A washing basket weighs up to 50 kg full and hangs from four of these, one near each corner. There are two baskets to a machine, so forty pieces a year.

Datum: the plane on which the basket stands, and the part's own vertical middle plane.

- A hook comes under the top with two arms, each 9.5 mm wide and centred 39 mm to either side of the middle. They touch 682 mm up.
- The hook is 88 mm wide and dips to 58 mm below its contact height before it closes.
- Four horizontal wire rings are fixed to the outside, at 153, 297, 441 and 585 mm.
- The floor's support bar is fixed to the inside, between 61 and 77 mm.
- If the basket hangs from two diagonal corners, one piece carries 245 N.
- Hot washing liquid, daily.

One bent wire makes both the handle and two uprights of the basket, so the load runs from the hook to the floor bar without depending on a weld at the top.

The wire is 6.35 mm stainless 304. Its legs stand 125 mm apart, which leaves about 15 mm beside the hook. Bends of 10 mm radius keep the top straight where the arms touch. The top wire's centre is at 685 mm, so the dipping hook stays 35 mm above the highest ring. The legs end at 58 mm, just below the floor bar, for a full weld.

With 245 N on two arms, each 23 mm from a leg, bending is 123 x 23 / 25 mm³ = 113 MPa. A 5 mm wire would double that.

The model, in build123d:

```python
"""Basket loop."""

from build123d import *

WIRE = 6.35
WIRE_R = 10
LOOP_W = 125
LOOP_Z = 685
FLOOR_Z = 58


def bent_wire(points):
    with BuildLine() as path:
        FilletPolyline(*points, radius=WIRE_R)
    with BuildSketch(Plane(points[0], z_dir=Vector(points[1]) - Vector(points[0]))) as section:
        Circle(WIRE / 2)
    sweep(section.sketch, path.line)


LOOP_PATH = [(0, -LOOP_W / 2, FLOOR_Z), (0, -LOOP_W / 2, LOOP_Z), (0, LOOP_W / 2, LOOP_Z), (0, LOOP_W / 2, FLOOR_Z)]


def make_basket_loop():
    with BuildPart() as loop:
        bent_wire(LOOP_PATH)
    return loop.part


result = make_basket_loop(*())
```
